A detergent canister stands loose in the corner of a robot's steel frame, and must not wander when the robot brakes or turns.

- Measure from the corner where the left side plate meets the bulkhead: x to the right, y to the rear, z up from the floor plate.
- The canister fills x 12 to 148, y 8 to 130 and z 0 to 168, with upright corners of 18 radius. Full, it weighs about 2.8 kg.
- Plate and bulkhead stand on two sides, 12 and 8 mm off the canister; hold the other two.
- The battery begins at y 138. A hose opening in the floor begins at x 152.
- Battery stops up to 20 high stand behind the canister, so keep above z 25.
- The canister must lift straight out.
- Drips of detergent are likely.
- 3,000 a year.

Two sides are open, so an L-shaped band closes the ring with side plate and bulkhead. It is cut from 2 mm mild steel, 22 mm wide, and bent three times: at its corner, and for a tongue at each end. Its ends butt against plate and bulkhead and are welded there; the frame's powder coat then protects it from detergent.

The band passes 1 mm behind the canister and 1 mm beside it. That is loose enough to lift the canister straight up. But the plate stands 12 mm off the canister and the bulkhead 8 mm, so a plain L lets it slide 13 mm sideways and 9 mm lengthwise, and it wanders. Each end of the band is therefore slit: the upper 10 mm runs on to its weld, and the lower 10 mm turns in as a tongue, 1 mm off the canister. That leaves 2 mm of play each way. The tongues reach 18 mm past the round corners onto the flat sides. They stand 9 mm clear of the plate and 5 mm clear of the bulkhead, so the powder gets behind them. The thin sheet matters here: the outer faces lie at y 133 and x 151, short of the battery and the hose opening.

It runs from z 33 to 55. That clears the battery stops and holds the canister in its lower third. The push is small: even at 1 g the canister presses with only 27 N. All of it on a tongue's tip, 38 mm from the band, bends the steel to about 155 MPa, and it yields at 235. The bends' inside radius of 2 mm stays clear of the canister's 18 mm corners.

CAD program (CadQuery, mm):

```python
"""Canister hoop.

x points to the robot's right, y forward, z up; the origin is on the ground under the middle of the drive axle.
The brief's corner lies at (-210, 58, 205), and its y runs the other way.
"""

import cadquery as cq

THIN = 2
FRAME_X = 210
BULKHEAD_Y = 58
CANISTER = (-198, -62, -72, 50)
HOOP_TONGUE = 35  # reaches past the canister's round corner onto its flat side

left, right, rear, front = CANISTER

# Inside faces of the hoop, 1 mm clear of the canister
x0, x1, y0, y1 = left - 1, right + 1, rear - 1, front + 1

# Rear and right sides, with the bend between them
band = (
    cq.Workplane("XY", origin=(0, 0, 238))
    .moveTo(x0 + THIN, y0 - THIN)
    .lineTo(x1 - THIN, y0 - THIN)
    .tangentArcPoint((x1 + THIN, y0 + THIN), relative=False)
    .lineTo(x1 + THIN, y1 - THIN)
    .lineTo(x1, y1 - THIN)
    .lineTo(x1, y0 + THIN)
    .tangentArcPoint((x1 - THIN, y0), relative=False)
    .lineTo(x0 + THIN, y0)
    .close()
    .extrude(22)
)

# Each end is slit: its upper part runs on to the weld, its lower part turns in along the canister
left_weld = cq.Workplane("XY", origin=(-FRAME_X, y0 - THIN, 250)).box(
    x0 + THIN + FRAME_X, THIN, 10, centered=False
)
front_weld = cq.Workplane("XY", origin=(x1, y1 - THIN, 250)).box(
    THIN, BULKHEAD_Y - y1 + THIN, 10, centered=False
)

left_tongue = (
    cq.Workplane("XY", origin=(0, 0, 238))
    .moveTo(x0 + 2 * THIN, y0 - THIN)
    .lineTo(x0 + THIN, y0 - THIN)
    .tangentArcPoint((x0 - THIN, y0 + THIN), relative=False)
    .lineTo(x0 - THIN, y0 + THIN + HOOP_TONGUE)
    .lineTo(x0, y0 + THIN + HOOP_TONGUE)
    .lineTo(x0, y0 + THIN)
    .tangentArcPoint((x0 + THIN, y0), relative=False)
    .lineTo(x0 + 2 * THIN, y0)
    .close()
    .extrude(10)
)
front_tongue = (
    cq.Workplane("XY", origin=(0, 0, 238))
    .moveTo(x1 + THIN, y1 - 2 * THIN)
    .lineTo(x1 + THIN, y1 - THIN)
    .tangentArcPoint((x1 - THIN, y1 + THIN), relative=False)
    .lineTo(x1 - THIN - HOOP_TONGUE, y1 + THIN)
    .lineTo(x1 - THIN - HOOP_TONGUE, y1)
    .lineTo(x1 - THIN, y1)
    .tangentArcPoint((x1, y1 - THIN), relative=False)
    .lineTo(x1, y1 - 2 * THIN)
    .close()
    .extrude(10)
)

result = band.union(left_weld).union(front_weld).union(left_tongue).union(front_tongue)
```
